Near the balance point of a model airplane, one shelf carries the electronics and also takes the screws that keep the wings on. Datum: the centre of the flight controller, on the centre line.

- Two side ribs, 2 mm thick, stand 46 mm apart. Each has a slot for the shelf from 6 mm ahead of the datum to 18 behind.
- Free length: from 29 mm ahead to 52 mm behind.
- Flight controller: 38 mm square, four M3 standoffs on a 30.5 mm square.
- Receiver: 14 × 26 mm, taped down behind it.
- Wing lugs rest on top of the shelf. An M3 screw with a 7 mm washer enters each from below, 15 mm out and 34 behind. A wing's seat may vary by 1 mm along the span.
- Two battery leads, 11 mm wide together, come in from the front close under the shelf, and need free room above them ahead of the datum.
- Each wing pulls outward with 12 N in a 10 g shock.
- 1,500 a year.

The shelf is clamped between lugs and washers, so it has to be firm under a screw, and flat. I use 2 mm birch plywood, cut by laser, which also gives the hole pattern without a jig.

It fills the 46 mm between the ribs, and a tab 24 mm long on each side goes through them. The wings' pull thus passes straight into the frame. It runs from 21 mm ahead of the datum to 50 behind, inside the free length.

The wing screws get slots of 5 × 3.5 mm, long across the airplane. A 3 mm screw can move 1 mm either way, so each wing is pushed home against the body before it is tightened. The 12 N is then held by friction under the washer.

The board's holes are 3.4 mm. Between them a notch, 18 mm wide and open to the front, gives the battery leads their room. Behind it the shelf is whole, and the receiver lies there between the two wing slots.

The model, in FreeCAD:

```python
"""Radio tray.

x is to starboard, and y is minus the station, the distance aft of the airplane's nose tip.
The centre of the flight controller is at x = 0, y = -303; the underside of the shelf is on z = 0.
"""

import FreeCAD as App
import Part
from FreeCAD import Vector

PLY = 2
RADIO_S = (282, 353)
RADIO_TAB = (297, 321)
SIDE_X = 23
BOARD_S = 303
BOARD_HOLES = 30.5
LUG_S = 337
WING_SCREW_X = 15


def plan(points):
    """An outline seen from above, through (x, station)."""
    corners = [Vector(x, -station, 0) for x, station in points]
    return Part.Face(Part.makePolygon(corners + corners[:1]))


def both_sides(points):
    return [*points, *((-x, y) for x, y in reversed(points))]


def slot(x, y, length, width):
    r = width / 2
    d = length / 2 - r
    wire = Part.Wire([
        Part.LineSegment(Vector(x - d, y - r, 0), Vector(x + d, y - r, 0)).toShape(),
        Part.Arc(Vector(x + d, y - r, 0), Vector(x + d + r, y, 0), Vector(x + d, y + r, 0)).toShape(),
        Part.LineSegment(Vector(x + d, y + r, 0), Vector(x - d, y + r, 0)).toShape(),
        Part.Arc(Vector(x - d, y + r, 0), Vector(x - d - r, y, 0), Vector(x - d, y - r, 0)).toShape(),
    ])
    return Part.Face(wire).extrude(Vector(0, 0, PLY))


BOARD_SCREWS = [(x * BOARD_HOLES / 2, y * BOARD_HOLES / 2) for x in (1, -1) for y in (1, -1)]

side = [(SIDE_X, RADIO_S[0]), (SIDE_X, RADIO_TAB[0]), (SIDE_X + PLY, RADIO_TAB[0]), (SIDE_X + PLY, RADIO_TAB[1]), (SIDE_X, RADIO_TAB[1]), (SIDE_X, RADIO_S[1])]
part = plan(both_sides(side)).extrude(Vector(0, 0, PLY))

# way of the power leads
window = Part.makeBox(18, BOARD_S + 12, PLY, Vector(-9, -BOARD_S - 12, 0))
aft_corners = [e for e in window.Edges
               if e.BoundBox.ZLength > PLY / 2 and e.CenterOfMass.y < -BOARD_S]
cuts = [window.makeFillet(5, aft_corners)]

for x, y in BOARD_SCREWS:
    cuts.append(Part.makeCylinder(1.7, PLY, Vector(x, y - BOARD_S, 0)))

for x in (WING_SCREW_X, -WING_SCREW_X):  # slotted, so that each wing can be pushed home
    cuts.append(slot(x, -LUG_S, 5, 3.5))

result = part.cut(cuts).removeSplitter()
Part.show(result)
```
